Design the coupling between a servo and the hollow neck of a desk robot. It passes the servo's torque, 2.94 N m at stall, while a bearing round the neck takes the head's weight and any push on it.

From the desk up, on one axis: the servo's disc has its face at z = 66, is 20 across, with four M3 threads on a 14 circle and a screw head 5.7 across in its middle. Fixed screw heads round it, 4 across on radii 13.2 and 30.8, reach z = 66. The bearing's inner ring starts at z = 73, bore 50, about 55 across. The neck's spigot comes down through it to z = 71.8 and has M3 threads at (±18.8, ±6.8). The ring must end up clamped to the neck, which has a flange above it.

Seven leads, up to 3.6 thick, pass from below into the neck on the +y side. Their lower ends carry plugs up to 15 x 7.6, which must go down through the coupling when the neck is fitted. Fixed posts, 5 across on radius 30.2, stand 104° either side of +y, from z = 62 to 71.5; they should end the travel just past 90°. The space round the coupling is 60.8 across. One per robot, 100 a year.

The clamping works by a small difference in height. The hub's rim, 54 mm across, meets the inner ring at z = 73, and its recess is 1.5 mm deep, so the spigot ends 0.3 mm short of the recess floor. Four screws from below therefore pull ring and neck together before anything else touches.

A 21 mm stem, 1.5 mm high, lifts the plate clear of the fixed screw heads. The heads of the neck's screws hang below the plate, but turn between radius 17.1 and 22.9, where no fixed head stands. A 6 mm hole centres the hub on the disc's middle screw. At stall the disc's four screws carry 2,940 / 7 / 4 = 105 N each, and those to the neck, at 20 mm, only 37 N.

The leads pass through a curved window 9 mm wide beside the disc, which lets their plugs through one at a time. On that side a 5 mm lug reaches radius 29.6 and meets the posts at about 94°.

All this in a piece 7 mm high suits printing. It is PETG printed solid, because the screws squeeze it and there is little section left round the window.

The part in build123d (millimetres):

```python
"""Pan hub. Joins the servo's disc to the neck and clamps the bearing's inner ring."""

import math
from build123d import *

SLIP = 0.2  # a side, where a part is pushed into a print
LEAD = 0.4  # lead-in of bores and spigots
M3_CLEAR = 3.4
DISC_D = 20
DISC_FACE = 20
DISC_PCD = 14
PILOT_D = 6  # takes the head of the disc's centre screw
DISC_HOLES = [(DISC_PCD / 2, 0), (0, DISC_PCD / 2), (-DISC_PCD / 2, 0), (0, -DISC_PCD / 2)]
PAN_SERVO_Z = 46
BEARING_Z = 73
HUB_Z, HUB_D, HUB_WEB, HUB_RECESS, HUB_STEM = PAN_SERVO_Z + DISC_FACE, 54, 3.5, 1.5, 1.5
HUB_SCREWS = [(x * 20 * math.cos(math.radians(20)), y * 20 * math.sin(math.radians(20))) for x in (-1, 1) for y in (-1, 1)]
WAY_R, WAY_W, WAY_ARC = 18.5, 9, 70  # the cables' window in the hub
LUG_W = 5
LUG_R = 29.6
BEARING_D = 50  # bore
CUT = Mode.SUBTRACT


def rod(d, a, b, at=((0, 0),), on=Plane.XY, mode=Mode.ADD):
    """Cylinders from a to b along the plane's normal."""
    with Locations(*[on.location * Pos(u, v, (a + b) / 2) for u, v in at]):
        Cylinder(d / 2, abs(b - a), mode=mode)


def block(x, y, z, mode=Mode.ADD):
    """A box between two values on each axis."""
    with Locations((sum(x) / 2, sum(y) / 2, sum(z) / 2)):
        Box(abs(x[1] - x[0]), abs(y[1] - y[0]), abs(z[1] - z[0]), mode=mode)


def bore(d, mouth, end, at=((0, 0),), on=Plane.XY, lead=LEAD):
    """Holes with a lead-in at the mouth."""
    rod(d, mouth, end, at, on, CUT)
    with Locations(*[on.location * Pos(u, v, mouth) * Rot(0 if end > mouth else 180, 0, 0) for u, v in at]):
        Cone(d / 2 + lead, d / 2, lead, align=(Align.CENTER, Align.CENTER, Align.MIN), mode=CUT)


with BuildPart() as hub:
    rod(DISC_D + 1, HUB_Z, HUB_Z + HUB_STEM)  # lifts the plate over the heads of the servo's screws
    rod(HUB_D, HUB_Z + HUB_STEM, BEARING_Z)
    block((-LUG_W / 2, LUG_W / 2), (0, LUG_R), (HUB_Z + HUB_STEM, BEARING_Z - HUB_RECESS))
    bore(BEARING_D + 2 * SLIP, BEARING_Z, BEARING_Z - HUB_RECESS, lead=0.3)
    rod(DISC_D + 1.5, HUB_Z + HUB_WEB, BEARING_Z, mode=CUT)
    with BuildSketch(Plane.XY.offset(HUB_Z)):
        SlotArc(CenterArc((0, 0), WAY_R, 90 - WAY_ARC / 2, WAY_ARC, mode=Mode.PRIVATE), WAY_W)
    extrude(amount=BEARING_Z - HUB_Z, mode=CUT)
    bore(PILOT_D, HUB_Z, BEARING_Z, lead=0.3)  # pilots on the disc's centre screw
    rod(M3_CLEAR, HUB_Z, BEARING_Z, DISC_HOLES + HUB_SCREWS, mode=CUT)

result = hub.part
```
